The pipe carries 16 L/min at 350 bar to two nozzles on one half of a spray bar. The operator can turn it 30 degrees about its own axis.

All positions are along that axis from the bar's middle.
- Fixed socket: 12 bore, 21.9 to 33.4. The pipe seals here and must still turn.
- Split clamp round the joint: bore 18 from 21 to 46, widened to 21.3 between 27 and 40. It shares that wider space with the socket's collar, which ends at 33.4, and must hold the pipe against 3,960 N of thrust.
- Inner nozzle's block: 22.1 bore, 72 to 100, fed sideways at 85.5.
- Slotted index plates: 22.4 wide, 140 to 158.
- End block: 22.1 socket, 163 to 168, feeding the outer nozzle.

Both blocks are 316. Salt spray outside. Quantity: 200 a year.

Starting from heavy-wall 316 tube, 22 mm outside and 6 mm inside, I can turn spigot, collar and neck from one piece, with no weld between the tube and the collar that holds it. At 16 L/min the 6 mm bore runs at 9.4 m/s, so it loses little pressure.

The 11.96 mm spigot has a groove 4.15 mm wide and 1.6 mm deep. It holds a 2 mm O-ring and a back-up ring, which keeps the ring from being squeezed into the gap at 350 bar. Under the groove 1.4 mm of wall remains, with about 97 MPa of hoop stress.

A 21 mm collar next to the spigot hooks behind the clamp's 18 mm bore and takes the thrust; the neck behind it is 17.96 mm and turns freely. From 46.5 mm on, the tube keeps its full 22 mm, so the nozzle blocks slide on and are welded. One 5.5 mm cross hole at 85.5 mm feeds the inner nozzle.

The part in CadQuery (millimetres):

```python
"""Lance pipe."""

import cadquery as cq

SLIP = 0.04
GROOVE_DEEP = 1.6  # for O-rings of 2 mm cord
BACKED_W = 4.15
PIPE_D = 22
PIPE_BORE = 6
NECK_D = 18
SWIVEL_D = 12
SWIVEL_L = 11
COLLAR_D = 21
CHAMBER_L = 13
CLAMP_Y = 33.5
CLAMP_L = 25
BANJO_Y = 83
BLOCK_IN = 163
SOCKET = 5


def half_section(*corners):
    """The sketch of a turned piece from its corners: (diameter, z) or (diameter, z, chamfer)."""
    at, points = [cq.Vector(c[0] / 2, c[1]) for c in corners], []
    for k, corner in enumerate(corners):
        if len(corner) > 2:
            for n in (at[k - 1], at[(k + 1) % len(at)]):
                points.append(at[k] + (n - at[k]).normalized() * corner[2])
        else:
            points.append(at[k])
    return cq.Workplane("XZ").polyline([(p.x, p.y) for p in points]).close()


def seal_groove(diameter, middle, width):
    """Four corners of an O-ring groove in a spigot."""
    root, near, far = diameter - 2 * GROOVE_DEEP, middle - width / 2, middle + width / 2
    return (diameter, near), (root, near), (root, far), (diameter, far)


SWIVEL_SEAL = CLAMP_Y - SWIVEL_L / 2 - 1


def make_pipe():
    """Its spigot, with an O-ring and a back-up ring, and its collar lie inside the clamp"""
    spigot, neck = SWIVEL_D - SLIP, NECK_D - SLIP
    start = CLAMP_Y + 0.1
    collar = CLAMP_Y + CHAMBER_L / 2 - 0.05
    far = CLAMP_Y + CLAMP_L / 2 + 0.5
    pipe = half_section(
        (PIPE_BORE, start - SWIVEL_L),
        (spigot, start - SWIVEL_L, 0.8),
        *seal_groove(spigot, SWIVEL_SEAL, BACKED_W),
        (spigot, start),
        (COLLAR_D, start, 0.5),
        (COLLAR_D, collar),
        (neck, collar),
        (neck, far),
        (PIPE_D, far),
        (PIPE_D, BLOCK_IN + SOCKET, 0.5),
        (PIPE_BORE, BLOCK_IN + SOCKET),
    ).revolve(360, (0, 0, 0), (0, 1, 0))
    inlet = cq.Workplane("YZ", origin=(0, 0, BANJO_Y + 2.5)).circle(5.5 / 2).extrude(PIPE_D)
    return pipe.cut(inlet)


result = make_pipe()
```
